The hub is the centre of a 2,000 rpm laboratory rotor. It seats on the machine's steel shaft and carries an aluminium dish. Heights are from the dish's underside.
- Shaft: 60° included cone, 24 mm at its large end, 13.1 mm below; a 24 mm body under it, a 14.95 mm pilot above. The machine's retaining screw passes through the hub's bore, and its knob holds the rotor down.
- Cross pin, 6 × 32 mm, axis 19.1 mm below. It must be found blind; the shaft turns freely. Torque 0.5 N·m.
- Dish: 3 mm floor, 25 H7 centre hole. An M22 × 1 nut clamps it with 5 kN on a ring of 44 to 58 mm diameter. The nut's thread runs from 4 to 16.5 mm above, its socket to 19 mm.
- Two 4 × 10 mm pins, opposite on a 36 mm circle, tops 3 mm above.
- Tube tips hang 22 mm below and need 2 mm to the bench.
- At most 0.2 kg; 80 °C solvent vapour, 121 °C autoclave.
- 400 a year.

Mass decides the metal: this hub weighs about 0.14 kg in aluminium and 0.42 kg in steel. I turn it from 6061-T6 bar and hard anodise it against wear on the shaft. The cone opens downwards and the dish's register and seat face up, so they take two chuckings: register, seat and thread first, then the cone and the 15 mm pilot bore in one pass, with the hub clamped by its thread in a fixture that fits the register and seat. A run-out of at most 0.02 mm to the register keeps the dish true to the shaft.

The body is 58 mm across, to back the whole clamp ring, and 26 mm high, which leaves the tips 4 mm of air.

Three crossed slots, 6.5 mm wide, limit the search for the pin to 30°. Their 45° ramps meet out to 16.5 mm radius, past the pin's 16 mm, so it can't rest on a flat. The slots are 11 mm deep and stop 1 mm short of the cone, which stays whole.

The thread relief leaves a neck of 20.5 mm over the 15 mm bore: 5,000 N / 153 mm² = 33 MPa. The spigot ends 3 mm short of the nut's socket. The pins press into 3.98 mm reamed holes, midway between slots.

The model, in FreeCAD:

```python
"""Hub. Seats on the machine's shaft, takes its drive pin and centres the dish. Origin on its underside."""

import FreeCAD as App
import Part
from FreeCAD import Vector
from math import cos, radians, sin, tan

SHEET = 3  # the dish's floor; full tubes in two opposite quarters of the dish bend it to 70 MPa at top speed, of 80 allowed
FLANGE_D = 58
BORE = 15  # passes the machine's retaining screw; H7 in the hub, where it slides on the shaft's pilot of 14.95
CHAMFER = 1
EDGE = 0.5
HUB_D, HUB_H = FLANGE_D, 26  # the inner tubes' tips clear the bench by 4
REGISTER_D = 25  # H7 in the dish
SPIGOT_D, SPIGOT_H = REGISTER_D - 0.01, 16
THREAD_D = 22
RELIEF_W = 2.5
NECK_D = 20.5
CONE_D, CONE_ANGLE, CONE_Z = 25, 60, 12  # seat for the machine's shaft, unbroken above the slots; it lets go even when dry
SLOTS, SLOT_W, SLOT_H = 3, 6.5, 11  # for the shaft's cross pin of 6 x 32
RAMP = 5  # at 45 degrees; the ramps meet in ridges over the pin's length, so that it finds a slot by itself
DOWELS, DOWEL_CIRCLE = 2, 36
DOWEL_D = 4
DOWEL_HOLE, DOWEL_HOLE_H = DOWEL_D - 0.02, 7.5  # reamed, a press fit
DOWEL_DRILL, DOWEL_DRILL_H = 3.8, 8.5
FLOOR_Z = HUB_H + SHEET
CONE_H = (CONE_D - BORE) / 2 / tan(radians(CONE_ANGLE / 2))


def dowel_places():
    angles = [radians(90 + n * 360 / DOWELS) for n in range(DOWELS)]
    return [Vector(DOWEL_CIRCLE / 2 * cos(a), DOWEL_CIRCLE / 2 * sin(a), 0) for a in angles]


def polygon_face(points):
    return Part.Face(Part.makePolygon(points + points[:1]))


top = HUB_H + SPIGOT_H
section = polygon_face([Vector(r, 0, z) for r, z in (
    (CONE_D / 2, 0),
    (HUB_D / 2 - EDGE, 0), (HUB_D / 2, EDGE),
    (HUB_D / 2, HUB_H - EDGE), (HUB_D / 2 - EDGE, HUB_H),
    (SPIGOT_D / 2, HUB_H),
    (SPIGOT_D / 2, FLOOR_Z - EDGE), (SPIGOT_D / 2 - EDGE, FLOOR_Z),
    (NECK_D / 2, FLOOR_Z), (NECK_D / 2, FLOOR_Z + RELIEF_W),
    (THREAD_D / 2, FLOOR_Z + RELIEF_W),
    (THREAD_D / 2, top - CHAMFER), (THREAD_D / 2 - CHAMFER, top),
    (BORE / 2 + EDGE, top), (BORE / 2, top - EDGE),
    (BORE / 2, CONE_Z + CONE_H), (CONE_D / 2, CONE_Z),
)])
hub = section.revolve(Vector(0, 0, 0), Vector(0, 0, 1), 360)

slot = polygon_face([Vector(-HUB_D, y, z) for y, z in (
    (-SLOT_W / 2 - RAMP, 0), (SLOT_W / 2 + RAMP, 0), (SLOT_W / 2, RAMP),
    (SLOT_W / 2, SLOT_H), (-SLOT_W / 2, SLOT_H), (-SLOT_W / 2, RAMP),
)]).extrude(Vector(2 * HUB_D, 0, 0))
for n in range(SLOTS):
    hub = hub.cut(slot.rotated(Vector(0, 0, 0), Vector(0, 0, 1), n * 180 / SLOTS))

for place in dowel_places():
    for d, h in ((DOWEL_HOLE, DOWEL_HOLE_H), (DOWEL_DRILL, DOWEL_DRILL_H)):
        hub = hub.cut(Part.makeCylinder(d / 2, h, place + Vector(0, 0, HUB_H - h)))

result = hub.removeSplitter()
Part.show(result)
```
